A drone's landing leg must hinge under the arm's tip: locked upright for landing, folded 76 degrees toward the body for transport. Datum: the arm's flat underside and the upright leg's axis, with x outward. We need 600 a year.

The leg's end fitting is 12 mm across with flats 10 mm apart, and its top is a ball round the hinge. A 3 mm hinge bolt crosses it 11.5 mm below the arm, and an M3 lock screw 22 mm below. Folded, the leg must stay where it is put.

The arm is 29 mm wide. M3 nuts sit in its tube at x = −22.5 and +17. Their 8 mm heads lie 0.7 mm deep in 8.6 mm holes in a soft plastic skin, which mustn't carry the clamping. Four motor screw heads, 5.7 mm across and at 45° to the arm's axis on a 19 mm circle round x = 4, stand 0.15 mm proud of the skin.

Worst load: 20 N across the arm at the foot, 332 mm down. Outdoors.

The side load brings 20 × 0.332 = 6.6 N m to a small seat, and the leg needs a close slot, so I mill the socket from 6061-T6.

It is a clevis, 18 mm wide, under a 3.7 mm flange. Two 7 mm bosses reach through the skin onto the nuts' heads, so that the screws clamp metal on metal. They are 1 mm high, which holds the flange 0.3 mm off the skin: at 0.7 mm they would only match the heads' depth, and where the skin is 0.1 mm too thick, the flange would land on the plastic and the bosses hang 0.1 mm short. As the socket tips on the bosses alone, each screw takes 6,640 / (2 × 3.5) = 950 N, which an M3 can bear. A relief in the flange, its floor 0.5 mm below the skin, clears the motor screws.

The slot is 10.1 mm wide for the 10 mm flats and leaves cheeks of almost 4 mm. It is open toward the body, where the leg folds. At its outer end the 3.2 mm corners stop the leg upright. A 6.4 mm slit through that end wall parts the cheeks, so the hinge bolt can draw them onto the fitting and hold a folded leg by friction. Both cross holes are 3.2 mm.

CAD program (CadQuery, mm):

```python
"""Leg socket."""

import cadquery as cq

MOTOR_R = 395
WALL = 1.5
M3_CLEAR = 3.4
RIVET_HEAD = (8, 0.8)
LEG_R = 391
SOCKET_W, SOCKET_H, SOCKET_T = 18, 27, 4  # heights are measured from the arm's underside
SOCKET_GAP = 0.3  # between skin and flange, so that the bosses alone take the clamping
SOCKET_OUT, SOCKET_IN, SOCKET_TOE, SOCKET_ROOT = 11, -17.5, -7, 2
SOCKET_STOP, SOCKET_SLOT, SOCKET_CORNER = 6.3, 10.1, 3.2  # the slot's corners stop the leg upright
SOCKET_SLIT = 6.4  # it parts the cheeks at the slot's end, so that the bolt draws them onto the ferrule
SOCKET_BOSS = (7, WALL - RIVET_HEAD[1] + SOCKET_GAP)  # through the skin, onto each rivet nut's head
SOCKET_SCREWS = (-22.5, 17)
SOCKET_RELIEF = (20, 0.5)  # under the motor screws' heads; its depth is measured from the skin
LEG_BOLT_Z, LEG_LOCK_Z, LEG_HOLE = -11.5, -22, 3.2


def socket_blank():
    return (
        cq.Workplane("XY", origin=(sum(SOCKET_SCREWS) / 2, 0, -SOCKET_GAP))
        .rect(SOCKET_SCREWS[1] - SOCKET_SCREWS[0] + 10, SOCKET_W)
        .extrude(SOCKET_GAP - SOCKET_H)
        .edges("|Z")
        .fillet(5)
    )


def socket_flank(root, toe, beyond):
    return (
        cq.Workplane("XZ")
        .polyline([(root, -SOCKET_T), (toe, -SOCKET_H), (beyond, -SOCKET_H), (beyond, -SOCKET_T)])
        .close()
        .extrude(SOCKET_W, both=True)
        .edges(cq.selectors.NearestToPointSelector((root, 0, -SOCKET_T)))
        .fillet(SOCKET_ROOT)
    )


def socket_slot():
    length = SOCKET_STOP - SOCKET_IN + SOCKET_SLOT
    slot = (
        cq.Workplane("XY", origin=(SOCKET_STOP - length / 2, 0, -SOCKET_T))
        .rect(length, SOCKET_SLOT)
        .extrude(-SOCKET_H)
        .edges("|Z")
        .fillet(SOCKET_CORNER)
    )
    slit = (
        cq.Workplane("XY", origin=(SOCKET_STOP, 0, -SOCKET_T))
        .slot2D(2 * (SOCKET_SCREWS[1] - SOCKET_STOP), SOCKET_SLIT)
        .extrude(-SOCKET_H)
    )
    return slot.union(slit)


screws = [(x, 0) for x in SOCKET_SCREWS]

bosses = (
    cq.Workplane("XY", origin=(0, 0, -SOCKET_GAP))
    .pushPoints(screws)
    .circle(SOCKET_BOSS[0] / 2)
    .extrude(SOCKET_BOSS[1])
)
relief = cq.Workplane("XY", origin=(MOTOR_R - LEG_R, 0, -SOCKET_RELIEF[1])).box(
    SOCKET_RELIEF[0], SOCKET_W, SOCKET_T, centered=(True, True, False)
)
screw_holes = cq.Workplane("XY").pushPoints(screws).circle(M3_CLEAR / 2).extrude(SOCKET_H, both=True)
cross_holes = (
    cq.Workplane("XZ")
    .pushPoints([(0, z) for z in (LEG_BOLT_Z, LEG_LOCK_Z)])
    .circle(LEG_HOLE / 2)
    .extrude(SOCKET_W, both=True)
)

result = (
    socket_blank()
    .cut(socket_flank(SOCKET_IN, SOCKET_TOE, -2 * SOCKET_W))
    .cut(socket_flank(SOCKET_OUT, SOCKET_OUT, 2 * SOCKET_W))
    .cut(socket_slot())
    .union(bosses)
    .cut(relief)
    .cut(screw_holes)
    .cut(cross_holes)
)
```
